Design the release handle of a plug-in optical module. It lies folded round the module's nose and swings 90° forward to unlatch, then serves to pull the module out with 12.5 N. Opening must take under 10 N, and 3 N mustn't start it.

Datum is the swing axis; x rearward, z up, mm. Two pivots of 1.25 diameter stand on cheeks at y ±6.45 and reach ±6.85; the nose may be 14 wide. Lugs behind the cheeks reach in to ±5.15 and up to 0.9. Ledges on the same lugs, at z -0.95 from x 1.0 to 2.4, stop the handle at 90°. Shut, the handle lies on a rib at z -9.6, whose 0.22 high tooth has a 20° flank starting at x -0.2 and running forward. Two latch pins, 0.7 diameter, lie at x -0.55, z -0.2, free from y ±3.6 to ±4.2. They must rise 0.66 to unlatch, and may rise 1.0. Fingernails reach the underside from the rear. Indoor air, 500,000 a year.

Handle, detent spring and cams can all come from one strip, which suits a progressive die. I take half-hard 304 stainless, 0.3 mm thick, so the width over the arms is 13.7 mm. It needs no heat treatment, only tumbling and passivating.

The arms have 1.4 mm holes on the 1.25 pivots and spring over them. Above the lugs the strip folds inward and down again, and these inner legs, at y ±3.75 to ±4.05, end in hooks.

Each hook's 45° flank meets its pin only after about 18° of swing. By then the strap has cleared the tooth's crest, so the finger hardly works the detent and the latch together. At 90° the pins have risen about 0.9 mm.

The strap is 2.75 mm wide and bends over the tooth as a spring. I estimate 4 to 5 N to open, still to be tested. A thumb tab with a lip turned out by 40° gives a nail its hold.

The part in FreeCAD (millimetres):

```python
"""Bail."""

from math import cos, radians, sin, tan

import FreeCAD as App
import Part
from FreeCAD import Vector

PIN_PLAY = 0.15
PIVOT_D = 1.25
BAIL_T = 0.3
BAIL_R = 0.3
BAIL_HALF = 6.85
EAR_HALF, EAR_TOP, CAM_Y, STRAP_Z = 0.95, 1.8, 3.75, -9.9
EAR_ROOT, STRAP_ROOT = EAR_TOP - BAIL_T - BAIL_R, STRAP_Z + BAIL_T + BAIL_R  # where the bends begin
ARM_X, STRAP_X = (-1.8, 2), (-0.2, 2.55)
ARM_FRONT = [(STRAP_X[0], STRAP_ROOT), (ARM_X[0], -8.2, 2.5), (ARM_X[0], EAR_ROOT - 0.2, 0.5), (-EAR_HALF, EAR_ROOT)]
ARM_REAR = [(STRAP_X[1], STRAP_ROOT), (ARM_X[1], -7, 3), (ARM_X[1], EAR_ROOT - 0.4, 0.9), (EAR_HALF, EAR_ROOT)]
THUMB_TAB = [(STRAP_X[1], 5.6), (3.4, 4.2)]
THUMB_BEND, THUMB_LIP, THUMB_ANGLE = 3.8, 0.5, 40
CAM_FRONT = [(-EAR_HALF, EAR_ROOT), (-1.8, 0.7, 0.8), (-1.8, -1.55, 1.15)]
CAM_REAR = [(EAR_HALF, EAR_ROOT), (EAR_HALF, 0.75, 0.15), (-1.05, 0.75, 0.4), (-1.3, -1.7, 0.38),
            (0.1, -0.3, 0.15), (0.5, -0.7, 0.15), (-0.35, -1.55, 0.4)]

X, Y, Z = Vector(1, 0, 0), Vector(0, 1, 0), Vector(0, 0, 1)


def outline(across, corners):
    """An upright face from corners (u, v), or (u, v, radius) where they are rounded; the first is sharp."""
    points = [across * c[0] + Z * c[1] for c in corners]
    edges = []
    last = points[0]
    for i, corner in enumerate(points[1:], 1):
        r = corners[i][2:]
        if not r:
            edges.append(Part.LineSegment(last, corner).toShape())
            last = corner
            continue
        back = (points[i - 1] - corner).normalize()
        ahead = (points[(i + 1) % len(points)] - corner).normalize()
        half_angle = back.getAngle(ahead) / 2
        start = corner + back * (r[0] / tan(half_angle))
        end = corner + ahead * (r[0] / tan(half_angle))
        middle = corner + (back + ahead).normalize() * (r[0] / sin(half_angle) - r[0])
        edges.append(Part.LineSegment(last, start).toShape())
        edges.append(Part.Arc(start, middle, end).toShape())
        last = end
    edges.append(Part.LineSegment(last, points[0]).toShape())
    return Part.Face(Part.Wire(edges))


def extrude_both(face, direction, distance):
    """The face extruded by the distance each way."""
    return face.translated(direction * -distance).extrude(direction * (2 * distance))


def mirrored(side):
    """The corners of one side, and of the other on the way back."""
    return side + [(-u, v, *r) for u, v, *r in reversed(side)]


t = BAIL_T
outer = [(CAM_Y, 0), (CAM_Y, EAR_TOP, BAIL_R + t), (BAIL_HALF, EAR_TOP, BAIL_R + t), (BAIL_HALF, STRAP_Z, BAIL_R + t)]
inner = [(CAM_Y + t, 0), (CAM_Y + t, EAR_TOP - t, BAIL_R), (BAIL_HALF - t, EAR_TOP - t, BAIL_R),
         (BAIL_HALF - t, STRAP_Z + t, BAIL_R)]
side_view = [(STRAP_X[0], STRAP_Z), *ARM_FRONT, (-EAR_HALF, EAR_TOP), (EAR_HALF, EAR_TOP), *reversed(ARM_REAR),
             (STRAP_X[1], STRAP_Z)]
bail = extrude_both(outline(Y, mirrored(outer) + mirrored(inner)[::-1]), X, STRAP_X[1])
bail = bail.common(extrude_both(outline(X, side_view), Y, BAIL_HALF))
bail = bail.cut(Part.makeCylinder((PIVOT_D + PIN_PLAY) / 2, 2 * BAIL_HALF, Vector(0, -BAIL_HALF, 0), Y))

# Thumb tab and its lip
tab = THUMB_TAB + [(x, -y) for x, y in reversed(THUMB_TAB)]
tab_wire = Part.makePolygon([Vector(x, y, STRAP_Z) for x, y in tab + tab[:1]])
bail = bail.fuse(Part.Face(tab_wire).extrude(Z * t))
(root, half), turn = THUMB_TAB[1], radians(THUMB_ANGLE)
strap = STRAP_Z + t / 2
tip_x, tip_z = THUMB_BEND + THUMB_LIP * cos(turn), strap - THUMB_LIP * sin(turn)
miter = t / 2 * tan(turn / 2)
lip = [
    (root, STRAP_Z + t),
    (THUMB_BEND + miter, STRAP_Z + t, BAIL_R + t),
    (tip_x + t / 2 * sin(turn), tip_z + t / 2 * cos(turn)),
    (tip_x - t / 2 * sin(turn), tip_z - t / 2 * cos(turn)),
    (THUMB_BEND - miter, STRAP_Z, BAIL_R),
    (root, STRAP_Z),
]
bail = bail.fuse(extrude_both(outline(X, lip), Y, half))

# The inner legs are the cams
bail = bail.cut(
    Part.makeBox(ARM_X[1] - ARM_X[0], 2 * (CAM_Y + 2 * t), EAR_ROOT, Vector(ARM_X[0], -(CAM_Y + 2 * t), 0))
)
cam = outline(X, CAM_FRONT + CAM_REAR[::-1])
for y in (-CAM_Y, CAM_Y + t):
    bail = bail.fuse(cam.translated(Y * y).extrude(Y * -t))

result = bail.removeSplitter()
Part.show(result)
```
